End cover of a small air slide. Datum: housing's rear face (x, rearward), slide centre line (y), base (z), mm.

- Housing: y -16.5 to 25.5, z 0 to 23; M3 threads at y -12, -2, 8, z 4. Switch grooves at (18.2, 19.4) and (22.5, 14.5) stay open.
- Air at 8 bar: two ways at (15, 9.5) and (21.8, 4.5), O-rings 3.5 x 1. Each needs M3 ports at side and rear; fittings 8 across.
- Stop block enters to x 9.2, within y ±11, above z 8.5; below z 15.5 it reaches only y 7 on the far side.
- Inner stop screw: M6 x 0.5, axis (4.5, 15), in a clamp nut 12 x 8 x 6.5 seated at x 16; its M2.5 screw 5.5 to the far side. Blow: 300 N rearward.
- Outer stop screw's 6 mm tail at (-6.9, 12.5) rests at x 19 and reaches x 20.2 in the blow; a 2 mm key must reach (-1, 12.5).
- 2,000 a year.

This cover joins air, stops and key access in one piece, so it is milled from sawn 6061-T6 and anodised.

It is 20 mm thick. A 9.5 mm pocket receives the stop block, and a second one, 6.5 mm deeper, seats the clamp nut with 4 mm of metal behind it to take the blow. The outer screw's tail runs in a 7.5 mm through hole and comes 0.2 mm out of the rear face in the blow, and a 2.8 mm hole passes the key.

Each air way is a 2 mm hole to a rear port, met by a 2.5 mm hole from the side. Side ports are staggered 8 mm along and 5 mm in height, so 8 mm fittings clear each other. O-ring recesses 0.8 mm deep squeeze the 1 mm cord by 20%.

The blow pries about the base edge: 300 x 15 / 4 = 1,125 N over three M3 screws, which clamp with about 2,100 N each. Steps in the far upper corner leave the switch grooves open.

CAD program (CadQuery, mm):

```python
"""Rear cover."""

import cadquery as cq

PITCH = {2.5: 0.45, 3: 0.5, 4: 0.7, 6: 0.5, 11: 0.5}  # M6 and M11 are fine threads
RUN_OUT = 3  # pitches of core hole under a blind thread
SCREW_HOLE = 2.7
NEAR, FAR, TOP = -16.5, 25.5, 23
REBATE_W, REBATE_Z = 0.7, 21.3
FLOOR = 8
CHANNEL_FAR = 7.5
BORE_AT = (15, 9.5)
COVER_RING = 3.5
CORD = 1
SQUEEZED = 0.8
PORT, PORT_DEPTH, PORT_XS, AIR_HOLE = 3, 3.5, (4, 12), 2  # for ISO 261 M3 fittings up to 8 across
DUCT_AT = (21.8, 4.5)
COVER_T, POCKET_W, POCKET_DEPTH = 20, 26, 9.5
STEP_Y, STEP_Z, LEDGE_Y, LEDGE_Z = 14.5, 17, 20, 12  # the steps leave the sensor grooves open, lower ones
RACKING_D, RACKING_X, RACKING_Z, RACKING_DEPTH = 1.6, 12, 21.6, 2.5  # holds the cover in the anodising bath, depth
POCKET_R, POCKET_SHELF, KEY_HOLE, CUSHION_HOLE = 3.5, 10.5, 2.8, 7.5
CUSHION_LEAN = -0.4  # the outer stop screw (front cushion) is cocked by its own clamp, on the stop block, and its hole in the cover lies where the tail then runs
COVER_SCREWS = [(-12, 4), (-2, 4), (8, 4)]
COVER_HOLE, COVER_SEAT, COVER_SEAT_DEPTH = 3.4, 6, 6
CUSHION = 6
REAR_CUSHION_AT = (4.5, 15)
FRONT_CUSHION_AT = (-6.5, 12.5)
CLAMP_W, CLAMP_L, CLAMP_T, CLAMP_R, CLAMP_BACK, CLAMP_ARM = 8, 12, 6.5, 3, 4.2, 5.5  # its screw takes 0.4 N m
CLAMP_PLAY = 0.2
CLAMP_WALL = 1.5
CLAMP_HEAD_SEAT = 5.5
AIR_WAYS = [BORE_AT, DUCT_AT]
PORTS = [(x, z) for x, (_, z) in zip(PORT_XS, AIR_WAYS)]
PORT_REACH = [FAR - y + 0.75 * AIR_HOLE for y, _ in AIR_WAYS]
REBATE = [(NEAR + REBATE_W, TOP), (NEAR + REBATE_W, REBATE_Z), (NEAR, REBATE_Z)]
COVER_OUTLINE = [(NEAR, 0), (FAR, 0), (FAR, LEDGE_Z), (LEDGE_Y, LEDGE_Z), (LEDGE_Y, STEP_Z), (STEP_Y, STEP_Z), (STEP_Y, TOP), *REBATE]

FRONT = cq.Workplane("YZ")
REAR = cq.Workplane("YZ", origin=(COVER_T, 0, 0))
NEAR_SIDE = cq.Workplane("XZ", origin=(0, NEAR, 0))
FAR_SIDE = cq.Workplane("XZ", origin=(0, FAR, 0))


def beside(at, y):
    return at[0] + y, at[1]


def clamp_room(at, back, below):
    """The room for a thread clamp whose thread is at this place; it reaches so far behind the thread, and so far below it."""
    y, z = at
    y0, y1 = y - back, y + CLAMP_L - CLAMP_BACK + CLAMP_PLAY
    z0, z1 = z - below, z + CLAMP_W / 2 + CLAMP_PLAY
    return (
        cq.Workplane("YZ", origin=(POCKET_DEPTH, (y0 + y1) / 2, (z0 + z1) / 2))
        .rect(y1 - y0, z1 - z0)
        .extrude(CLAMP_T)
        .edges("|X")
        .fillet(CLAMP_R + CLAMP_PLAY)
    )


pocket = (
    cq.Workplane("YZ")
    .moveTo(POCKET_W / 2, TOP + 5)
    .lineTo(-POCKET_W / 2, TOP + 5)
    .lineTo(-POCKET_W / 2, FLOOR - 1 + POCKET_R)
    .tangentArcPoint((-POCKET_W / 2 + POCKET_R, FLOOR - 1), relative=False)
    .lineTo(CHANNEL_FAR + 1 - POCKET_R, FLOOR - 1)
    .tangentArcPoint((CHANNEL_FAR + 1, POCKET_SHELF), relative=False)
    .lineTo(POCKET_W / 2 - POCKET_R, POCKET_SHELF)
    .tangentArcPoint((POCKET_W / 2, POCKET_SHELF + POCKET_R), relative=False)
    .close()
    .extrude(POCKET_DEPTH)
)

cover = (
    cq.Workplane("YZ")
    .polyline(COVER_OUTLINE)
    .close()
    .extrude(COVER_T)
    .cut(pocket)
    .cut(clamp_room(REAR_CUSHION_AT, CUSHION, CLAMP_W / 2 + CLAMP_PLAY))
)

for at, d in ((REAR_CUSHION_AT, CUSHION + CLAMP_PLAY), (beside(FRONT_CUSHION_AT, CUSHION_LEAN), CUSHION_HOLE), (beside(FRONT_CUSHION_AT, CLAMP_ARM), KEY_HOLE)):
    cover = cover.copyWorkplane(REAR).pushPoints([at]).hole(d)

cover = (
    cover.copyWorkplane(REAR)
    .pushPoints([beside(REAR_CUSHION_AT, CLAMP_ARM)])
    .cboreHole(SCREW_HOLE, CLAMP_HEAD_SEAT, COVER_T - POCKET_DEPTH - CLAMP_T - CLAMP_WALL)
    .copyWorkplane(REAR)
    .pushPoints(COVER_SCREWS)
    .cboreHole(COVER_HOLE, COVER_SEAT, COVER_SEAT_DEPTH)
)

cover = (
    cover.copyWorkplane(REAR)
    .pushPoints(AIR_WAYS)
    .hole(AIR_HOLE)
    .copyWorkplane(REAR)
    .pushPoints(AIR_WAYS)
    .hole(PORT, PORT_DEPTH)
    .copyWorkplane(REAR)
    .pushPoints(AIR_WAYS)
    .hole(PORT - PITCH[PORT], PORT_DEPTH + RUN_OUT * PITCH[PORT])
    .copyWorkplane(FRONT)
    .pushPoints(AIR_WAYS)
    .circle(COVER_RING / 2 + CORD)
    .cutBlind(SQUEEZED)
)

for port, reach in zip(PORTS, PORT_REACH):
    cover = (
        cover.copyWorkplane(FAR_SIDE)
        .pushPoints([port])
        .circle(PORT / 2)
        .cutBlind(PORT_DEPTH)
        .copyWorkplane(FAR_SIDE)
        .pushPoints([port])
        .circle((PORT - PITCH[PORT]) / 2)
        .cutBlind(reach)
    )

cover = cover.copyWorkplane(NEAR_SIDE).pushPoints([(RACKING_X, RACKING_Z)]).hole(RACKING_D, RACKING_DEPTH)

result = cover
```
